This part closes the rear end of a treadmill's side tube and keeps fingers from the end of the rear roller. Two per machine, left and right alike, 40,000 a year.

Datum: the tube's end. The tube is 40 mm high and 20 wide, with a 3 mm steel plate over its end. An M6 screw on its axis tensions the belt with 300 N; its head is 10 mm across, its washer 12, and the user needs a key on it from behind.

The roller is 42.4 mm across and ends 10 mm inward of the tube's inner face. Its axis sits between 39 and 19 mm ahead of the datum and moves when the belt is tensioned; its 12 mm axle enters the tube's inner side. The belt's edge is 65 mm inward of the tube.

A 4.2 mm tapping screw fixes the part on the tube's outer face, 53 mm ahead of the datum, with a nylon washer 9 mm across and 0.8 mm thick between part and tube. Another trim strip ends 66 mm ahead.

Tube cover, roller guard and screw seat fit in one ABS moulding with walls of about 2 mm; the one between tube and roller thickens from 2.1 mm at the mouth to 3.6 mm by the floor. It is 86 mm long: it starts 65 mm ahead of the tube's end and stands 21 mm beyond it. The outside tapers from 49 x 26.2 mm at the mouth, so the mould opens along the tube.

A 3 mm floor rests on the steel plate, and the tension screw's washer presses on it. 300 N over about 79 mm2 is under 4 MPa, which ABS bears. The head lies in a well 15 mm deep, out of the way of shins but open to a key.

An arch reaches inward over about 22 mm of the roller's end. It is elongated along the tube, like the slot for the axle, so both stay clear over the whole adjustment; it leaves 7 mm above and below the roller. Behind the roller it leaves 7 mm only with the axle drawn right back, 17 mm at mid-travel and 27 mm right forward. A finger gets in there and can be drawn into the narrow gap below, so the arch alone fails as a guard. The axle's designer is therefore asked for a fixed cup pressed on each end of the axle, to move with the roller: 46 mm across inside, 2 mm thick, with its end wall 1 mm off the roller's end and its rim reaching 22 mm over it, as far as the arch does. That leaves 1.8 mm round the roller, too little for a finger, and the wide gap behind then lies between cup and arch, which both stand still when the belt runs. The arch is drawn to clear the cup by 3.5 mm with the axle right back. The cups are not drawn yet. Until they are fitted the guard fails, so no machine may go out without them.

Pockets beside the well keep the wall even. Three shallow grooves run down the outer face, and one 4.5 mm hole takes the screw. The hole lies across the mould's opening, so it needs a side core.

The part in CadQuery (millimetres):

```python
"""End cap. The origin is on the tube's axis at the part's mouth, 65 mm ahead of the tube's end.

Z runs rearward along the tube, Y inward to the roller, and X along the tube's height.
DECK_REAR, REAR_Z and CAP_Z are places along the tube, counted from the machine's own zero.
"""

from math import cos, asin, radians, sin, tan
import cadquery as cq

SKIN, DRAFT = 2, 1  # wall and draft of the small mouldings
DECK_H = 40
DECK_W = 20
DECK_REAR = 1302
REAR_Z = 1273
REAR_TRAVEL = 20
CAP_Z, CAP_L, CAP_H, CAP_W, CAP_SCREW, CAP_WELL = 1237, 86, 49, 26.2, 12, 19
CAP_DRAFT, CAP_FLOOR, CAP_GROOVES, GUARD_R, GUARD_Y = 0.6, 3, 9, 30.5, 42
THRUST_T, TENSION_HOLE = 3, 6.6  # the plate that takes the belt's pull into a side tube

CAP_SEAT, CAP_AXLE = DECK_REAR + THRUST_T - CAP_Z, REAR_Z + REAR_TRAVEL / 2 - CAP_Z


def rounded(width, height, r):
    """A rectangle with rounded corners."""
    return cq.Sketch().rect(width, height).vertices().fillet(r).reset()


def arch(r):
    """The outline of an arch round the axle, whose legs spread by 2 down to Z = -CAP_AXLE."""
    lean = asin(1 / CAP_AXLE)
    x, z = r * cos(lean), CAP_AXLE + r * sin(lean)
    foot_x, foot_z = (r + 2) * cos(lean), (r + 2) * sin(lean) - CAP_AXLE
    return (
        cq.Workplane("XZ")
        .moveTo(-foot_x, foot_z)
        .lineTo(-x, z)
        .threePointArc((0, CAP_AXLE + r), (x, z))
        .lineTo(foot_x, foot_z)
        .close()
    )


def cap_guard(r, start, end, lean):
    """The arch over the rear roller's end, from Y = start to end; its end face leans by lean."""
    slope = tan(radians(CAP_DRAFT)) * CAP_L
    side = (
        cq.Workplane("YZ")
        .polyline([(start, 0), (end, 0), (end - lean * slope, CAP_L), (start + slope, CAP_L)])
        .close()
        .extrude(CAP_L, both=True)
    )
    return arch(r).extrude(CAP_L, both=True).intersect(side)


def cap_form():
    slope = tan(radians(CAP_DRAFT)) * CAP_L
    form = (
        cq.Workplane("XY")
        .placeSketch(
            rounded(CAP_H, CAP_W, 3),
            rounded(CAP_H - 3, CAP_W - 2 * slope, 3).moved(cq.Location(cq.Vector(0, 0, CAP_L))),
        )
        .loft()
        .faces(">Z")
        .edges()
        .fillet(1.5)
    )
    # three grooves down the outer face
    groove = (
        cq.Workplane("YZ")
        .polyline([(-CAP_W, 0), (0.5 - CAP_W / 2, 0), (0.5 + slope - CAP_W / 2, CAP_L), (-CAP_W, CAP_L)])
        .close()
        .extrude(1, both=True)
    )
    for x in (-CAP_GROOVES, 0, CAP_GROOVES):
        form = form.cut(groove.translate((x, 0, 0)))
    form = form.union(cap_guard(GUARD_R, DECK_W / 2 + 0.5, GUARD_Y, 1))
    # the well for the tension screw
    well = (
        cq.Workplane("XY", origin=(0, 0, CAP_L))
        .placeSketch(rounded(CAP_WELL, DECK_W, 1.5))
        .extrude(CAP_SEAT + CAP_FLOOR - CAP_L, taper=DRAFT)
    )
    return form.cut(well)


wall = 2.1
hollow = (
    cq.Workplane("XY")
    .placeSketch(
        rounded(CAP_H - 2 * wall, CAP_W - 2 * wall, 1.5),
        rounded(DECK_H + 2, DECK_W + 0.4, 1.5).moved(cq.Location(cq.Vector(0, 0, CAP_SEAT))),
    )
    .loft()
)
# cored out beside the well
cores = (
    cq.Workplane("XY", origin=(0, 0, CAP_SEAT))
    .pushPoints([(-16, 0), (16, 0)])
    .placeSketch(rounded(9.5, DECK_W - 0.2, 1.5))
    .extrude(CAP_L - CAP_SEAT - wall, taper=DRAFT)
)
tension_hole = cq.Workplane("XY", origin=(0, 0, CAP_SEAT)).circle(TENSION_HOLE / 2).extrude(CAP_FLOOR)
screw_hole = cq.Workplane("XZ", origin=(0, -CAP_W / 2, CAP_SCREW)).circle(4.5 / 2).extrude(-6)

cap = (
    cap_form()
    .cut(hollow)
    .cut(cores)
    .cut(cap_guard(GUARD_R - SKIN, CAP_W / 2, GUARD_Y + 5, 0))
    .cut(arch(8).extrude(-CAP_W))  # for the axle
    .cut(tension_hole)
    .cut(screw_hole)
)

result = cap
```
